- Job: keep chips out of a ball screw nut, and grease in, at either end. The same part must serve both ends, turned round.
- Recess: 22 mm across, 3.6 mm deep at the shallower end, with a 0.5 mm corner radius at its floor.
- Screw: right hand, 5 mm lead, crest 16 mm, root 13.35 mm. Its groove has a radius of about 1.68 mm, centred close to a 16.6 mm circle.
- Holding: one radial M3 set screw with a 90° cone point, 1.6 mm out from the recess floor. Its tip stops at radius 9.8 mm.
- Phase: in the set screw's direction, the groove's middle lies 0.45 mm out from the floor.
- Conditions: screw at up to 2,400 rpm, NLGI 2 grease, dust, 60 °C, no pressure.
- Quantity: 100,000 a year.

Acetal slides well if the screw touches it and holds its size in grease. It is moulded along the axis.

The ring is 21.95 mm across and 3.5 mm thick, so it sits just below the rim of the shallower recess. A 0.35 mm chamfer on the inner side lets it seat within 0.03 mm of the floor despite the corner radius. The 16.5 mm bore leaves 0.25 mm round the crest.

A half-round ridge of 1.35 mm radius fills the screw's groove with just over 0.2 mm of room. It blocks chips without steady rubbing, though fine dust can pass. It covers 300°, short of a full turn, so the mould halves can part along its crest.

The rim has one conical seat, formed by a side pin. The set screw goes home only there, which fixes the ridge in phase with the groove and stops the ring sliding out. The seat is 0.04 mm shallower than the point's reach, so the point bites. The rim's 48 serrations run along the pull.

CAD program (FreeCAD, mm):

```python
"""Wiper.

The origin is the ring's middle, on the axis. +z points into the nut, so the recess floor is at z = 1.75.
TRACK_Z, SET_Z, FLOOR_Z and WIPER_Z are heights in the nut instead, from the seat of its flange towards its barrel.
"""

from math import cos, radians, sin

import FreeCAD as App
import Part
from FreeCAD import Vector

LEAD = 5
BALL_CIRCLE = 16.6
TRACK_Z = 2.6  # where the groove crosses angle 0
WIPER_D, WIPER_TEETH, NOTCH = 21.95, 48, 0.55
WIPER_BORE = 16.5
WIPER_L, WIPER_CHAMFER = 3.5, 0.35
RIDGE_R, RIDGE_ANGLE = 1.35, 300  # runs 0.2 clear of the screw's groove
SET_D = 3
SET_TIP = 0.5
SET_CONE = (SET_D - SET_TIP) / 2
SET_TIP_R, SET_BITE = 9.8, 0.04  # the point lies in a conical seat, which holds the wiper in and in phase with the track
SET_ANGLE, SET_Z = 90, (-7.3, 30)  # equally far from a land, so that one wiper fits both ends
SET_ABOVE = 1.6  # from the floor of its recess
FLOOR_Z = (SET_Z[0] + SET_ABOVE, SET_Z[1] - SET_ABOVE)
WIPER_Z = (FLOOR_Z[0] - WIPER_L / 2, FLOOR_Z[1] + WIPER_L / 2)
RIDGE_TURN = 360 * (WIPER_Z[0] - TRACK_Z) / LEAD  # where the groove passes a wiper's middle

ORIGIN, Z_AXIS = Vector(0, 0, 0), Vector(0, 0, 1)


def helical(section, start, end):
    """A section in the xz plane, swept between two angles along a right-hand helix that crosses angle 0 at z = 0."""
    path = Part.Wire(Part.makeHelix(LEAD, LEAD * (end - start) / 360, BALL_CIRCLE / 2).Edges)
    sweep = path.makePipeShell([section], True, True)
    return sweep.rotated(ORIGIN, Z_AXIS, start).translated(Vector(0, 0, LEAD * start / 360))


def round_section(radius):
    return Part.Wire(Part.makeCircle(radius, Vector(BALL_CIRCLE / 2, 0, 0), Vector(0, 1, 0)))


def wiper_seat():
    """The set screw's cone, which reaches out past the rim."""
    out = Vector(cos(radians(SET_ANGLE)), sin(radians(SET_ANGLE)), 0)
    tip = out * (SET_TIP_R + SET_BITE) + Vector(0, 0, SET_Z[0] - WIPER_Z[0])
    return Part.makeCone(SET_TIP / 2, SET_D / 2, SET_CONE, tip, out)


def wiper_notches():
    """Square notches around the rim, with a corner towards the axis."""
    r = WIPER_D / 2
    corners = [(r + NOTCH, 0), (r, NOTCH), (r - NOTCH, 0), (r, -NOTCH), (r + NOTCH, 0)]
    outline = Part.makePolygon([Vector(x, y, -WIPER_L) for x, y in corners])
    notch = Part.Face(outline).extrude(Vector(0, 0, 2 * WIPER_L))
    return [notch.rotated(ORIGIN, Z_AXIS, (i + 0.5) * 360 / WIPER_TEETH) for i in range(WIPER_TEETH)]


ridge = helical(round_section(RIDGE_R), -RIDGE_ANGLE / 2, RIDGE_ANGLE / 2).rotated(ORIGIN, Z_AXIS, RIDGE_TURN)
seat = wiper_seat()

# the chamfered side goes into the nut
blank = Part.makeCylinder(WIPER_D / 2, WIPER_L, Vector(0, 0, -WIPER_L / 2))
blank = blank.makeChamfer(WIPER_CHAMFER, [e for e in blank.Edges if e.BoundBox.ZMin > 0])
blank.rotate(ORIGIN, Z_AXIS, 180 / WIPER_TEETH)  # puts the seam in a notch

# the bore leaves the ridge standing
bore = Part.makeCylinder(WIPER_BORE / 2, 2 * WIPER_L, Vector(0, 0, -WIPER_L))
bore.rotate(ORIGIN, Z_AXIS, 180)  # puts the seam between the ridge's ends
bore = bore.cut(ridge)

wiper = blank.cut(bore).cut(wiper_notches()).cut(seat)

result = wiper
Part.show(result)
```
